Each end of a small robot has a rubber safety edge that must be held on a steel band, and this piece is the carrier between them. From the axle's middle and the floor, the band's outer face lies 286 mm ahead and ±214 mm to the sides with corners of 106 mm radius; it has M3 threads 51 mm up, at ±45 on the front and one on each side 140 ahead, and a 6 mm cable hole in the middle of the front. The rubber has a groove 14 mm high and 3 mm deep, ends 118 ahead of the axle and is glued on; the robot can push against a wall with up to 240 N, in damp ammonia air, and both ends together make 40 pieces a year.

The band already backs the rubber all the way round, so a push of 240 N only squeezes this piece flat against steel. It needs no stiffness of its own, just a clean face for glue and a way to be screwed on.

A strip of 5052 aluminium, 14 x 3 mm, fills the groove exactly. It is cut flat and rolled at two corners to an inside radius of 106 mm, so it lies on the band without a gap. The alloy rolls easily and stays bare: its own oxide stands damp ammonia air, and the band's paint parts it from the steel.

Four M3 screws hold it. They are countersunk, with heads about 1.7 mm deep in 3 mm of metal, so nothing stands up under the rubber. The 6 mm hole in the middle lets the safety edge's lead through.

The legs stop 126 mm ahead of the axle, 8 mm short of the rubber's ends, which hides the cut metal.

The model, in build123d:

```python
"""Bumper rail."""

from build123d import *

SIDES = (1, -1)  # left, right; or front, rear
CLEAR = {3: 3.4, 4: 4.5, 5: 5.5, 6: 6.6, 8: 9, 10: 10.5}  # clearance holes, ISO 273
SUNK_HEAD = 2.24  # head of ISO 10642, in diameters
BODY_L, BODY_W, BODY_R = 584, 440, 112
WALL = 3
BUMPER_LOW = 40
BUMPER_H = 22
BUMPER_RAIL_H, BUMPER_RAIL_END, BUMPER_SCREW_X, BUMPER_SCREW_Y, BUMPER_LEAD = 14, 126, 140, 45, 6
STEEL = 3
BAND_INSET = 2 * WALL
HIGH = (Align.CENTER, Align.CENTER, Align.MAX)


def facing(way, at=(0, 0, 0)):
    """A plane at a point, whose z points the given way; on upright faces its y points up."""
    normal = {"+x": (1, 0, 0), "-x": (-1, 0, 0), "+y": (0, 1, 0), "-y": (0, -1, 0), "+z": (0, 0, 1), "-z": (0, 0, -1)}[way]
    return Plane(at, x_dir=(-normal[1], normal[0], 0) if way[1] != "z" else (1, 0, 0), z_dir=normal)


def outward(side):
    return "+y" if side > 0 else "-y"


def holes(plane, spots, d, depth):
    """Holes that go from a face into the piece."""
    with BuildPart(mode=Mode.PRIVATE) as drills:
        with Locations(plane), Locations(*spots):
            Cylinder(d / 2, depth, align=HIGH)
    return drills.part


def sunk(plane, spots, size, depth):
    """Countersunk clearance holes for ISO 10642."""
    with BuildPart(mode=Mode.PRIVATE) as drills:
        with Locations(plane), Locations(*spots):
            Cylinder(CLEAR[size] / 2, depth, align=HIGH)
            Cone(0, SUNK_HEAD * size / 2, SUNK_HEAD * size / 2, align=HIGH)
    return drills.part


def bent(path, t, radius=None):
    """The section of a bent sheet of thickness t about a middle line, with the inside radius at each bend."""
    radius, points = radius or t, [Vector(*p) for p in path]
    ways = [(b - a).normalized() for a, b in zip(points, points[1:])]
    across = [Vector(-w.Y, w.X) for w in ways]
    mitres = [across[0], *((a + b) / (1 + a.dot(b)) for a, b in zip(across, across[1:])), across[-1]]
    left, right = ([p + m * s * t / 2 for p, m in zip(points, mitres)] for s in SIDES)
    with BuildSketch(mode=Mode.PRIVATE) as section:
        Polygon(*right, *left[::-1], align=None)
        for k in range(1, len(points) - 1):
            inside, outside = (left[k], right[k]) if ways[k - 1].cross(ways[k]).Z > 0 else (right[k], left[k])
            fillet(section.vertices().sort_by_distance(outside)[0], radius + t)
            fillet(section.vertices().sort_by_distance(inside)[0], radius)
    return section.sketch


FRONT = facing("+x", (BODY_L / 2, 0, 0))


def flank(side, x=0, z=0, inset=0):
    return facing(outward(side), (x, side * (BODY_W / 2 - inset), z))


def hoop(inset, end, low, height):
    """A flat bar bent round one end of the body; its outer face lies at the inset."""
    x, y = BODY_L / 2 - inset - STEEL / 2, BODY_W / 2 - inset - STEEL / 2
    with BuildPart(mode=Mode.PRIVATE) as bar:
        with BuildSketch(Plane.XY.offset(low)):
            add(bent([(end, -y), (x, -y), (x, y), (end, y)], STEEL, BODY_R - inset - STEEL))
        extrude(amount=height)
    return bar.part


def bumper_screws(inset):
    """The faces and spots of the four screws of a bumper rail."""
    z = BUMPER_LOW + BUMPER_H / 2
    return [(FRONT.offset(-inset), [(s * BUMPER_SCREW_Y, z) for s in SIDES]), *((flank(s, BUMPER_SCREW_X, z, inset), [(0, 0)]) for s in SIDES)]


with BuildPart() as rail:
    add(hoop(BAND_INSET - STEEL, BUMPER_RAIL_END, BUMPER_LOW + (BUMPER_H - BUMPER_RAIL_H) / 2, BUMPER_RAIL_H))
    for face, spots in bumper_screws(BAND_INSET - STEEL):
        add(sunk(face, spots, 3, STEEL), mode=Mode.SUBTRACT)
    add(holes(FRONT, [(0, BUMPER_LOW + BUMPER_H / 2)], BUMPER_LEAD, BAND_INSET), mode=Mode.SUBTRACT)

result = rail.part
```
